Wanted: the driven roller that pulls peeled cover film through a tape feeder at 98 mm/s while turning at 144 rpm. It is a wear part, to be swapped by hand once the side cover is off.

Along its axis, measured from the frame's middle plane, a boss 8 mm across ends at 2 mm and the cover starts at 9.5 mm. Between them stands a fixed 3 mm steel pin.

An acetal gear drives the roller from 19 mm away: 50 teeth, module 0.5, 30° flanks, 0.45 mm addendum, 5.8 to 9.1 mm out. Opposite, an acetal counter-roller with 26 teeth of the same module, flanks and addendum, its axis 13 mm away, is sprung against ours with about 5 N and driven by it. Its working width is 2.65 to 7.85 mm out, and the 5.4 mm wide film passes between the two. In a jam the drive can put 0.11 N m on the roller. Annual quantity 40,000, two in each feeder.

One row of teeth does both jobs: it takes the drive from the gear and grips the film against the counter-roller. With 26 teeth of module 0.5 the pitch diameter is 13 mm, which fits both centre distances and gives π x 13 x 144/60 = 98 mm/s. The 30° flanks are blunt, so the spring cannot wedge the two rollers' teeth into each other.

Both mating wheels are acetal. The roller is therefore nylon, as unlike plastics wear each other less than like ones.

It is 7.15 mm long, with 0.35 mm of end play between boss and cover, so it needs no clip and slides off by hand. The 3.15 mm bore turns freely on the pin. The hub stands 0.2 mm proud of the teeth at each end, so only the hub rubs.

Both faces are cored down to a 1.8 mm web, since a thick block would sink. The gate on the rim clears the boss. The roller can also go on with its gate toward the cover, where only the hub's 0.2 mm keeps the rim off, so the gate's stub may stand no more than 0.1 mm high.

The model, in CadQuery:

```python
"""Nip roller. Its axis is z; z = 0 is the hub's inner end, 2.15 mm out from the frame's middle plane."""

import math
import cadquery as cq

DOWEL_D = 3


def polar(radius, angle):
    """The place at a radius and angle from the origin."""
    return (radius * math.cos(math.radians(angle)), radius * math.sin(math.radians(angle)))


PEEL_MODULE = 0.5
NIP_TEETH = 26
NIP_THINNING = 0.03
NIP_PRESSURE_ANGLE, NIP_ADDENDUM = 30, 0.9  # blunt teeth, which the spring cannot wedge into each other
GEAR_IN = 2.15
GEAR_OUT = 9.3
GEAR_PLAY = 0.15
NIP_BORE = DOWEL_D + GEAR_PLAY
NIP_HUB_WALL, NIP_RECESS_R, NIP_WEB, HUB_PROUD = 1.2, 4.5, 1.8, 0.2


def flank(m, teeth, backlash, angle, addendum):
    """(radius, half angle of the tooth) at the root, and at the foot, middle and tip of the involute."""
    alpha, pitch = math.radians(angle), m * teeth / 2
    base, root, tip = pitch * math.cos(alpha), pitch - m * (addendum + 0.25), pitch + m * addendum
    at_base = (m * math.pi / 2 - backlash) / (2 * pitch) + math.tan(alpha) - alpha
    foot = max(base, root + 0.2 * m)

    def half(radius):
        roll = math.acos(min(base / radius, 1))
        return math.degrees(at_base - math.tan(roll) + roll)

    return [(radius, half(radius)) for radius in (root, foot, (foot + tip) / 2, tip)]


def spur(m, teeth, thinning, first, z):
    """The outline of a moulded spur gear with round roots, at height z, with a tooth at the angle `first`."""
    (root, _), (foot, foot_a), (mid, mid_a), (tip, tip_a) = flank(
        m, teeth, thinning, NIP_PRESSURE_ANGLE, NIP_ADDENDUM
    )
    pitch = 360 / teeth
    gear = cq.Workplane("XY", origin=(0, 0, z)).moveTo(*polar(foot, first - foot_a))
    for k in range(teeth):
        a = first + k * pitch
        gear = (
            gear.threePointArc(polar(mid, a - mid_a), polar(tip, a - tip_a))
            .lineTo(*polar(tip, a + tip_a))
            .threePointArc(polar(mid, a + mid_a), polar(foot, a + foot_a))
            .threePointArc(polar(root, a + pitch / 2), polar(foot, a + pitch - foot_a))
        )
    return gear.close()


width = GEAR_OUT - GEAR_IN
bore = NIP_BORE

hub = bore / 2 + NIP_HUB_WALL
depth = (width - NIP_WEB) / 2

recess = (
    cq.Workplane("XZ")
    .polyline([(hub, 0), (NIP_RECESS_R, 0), (NIP_RECESS_R - 0.1, depth), (hub + 0.1, depth)])
    .close()
    .revolve(360, (0, 0, 0), (0, 1, 0))
    .faces(">Z")
    .edges()
    .fillet(0.4)
)

roller = (
    spur(PEEL_MODULE, NIP_TEETH, NIP_THINNING, 0, HUB_PROUD)
    .extrude(width - 2 * HUB_PROUD)
    .union(cq.Workplane("XY").circle(hub).extrude(width))
    .cut(recess)
    .cut(recess.mirror("XY", (0, 0, width / 2)))
    .cut(cq.Workplane("XY").circle(bore / 2).extrude(width))
)

result = roller
```
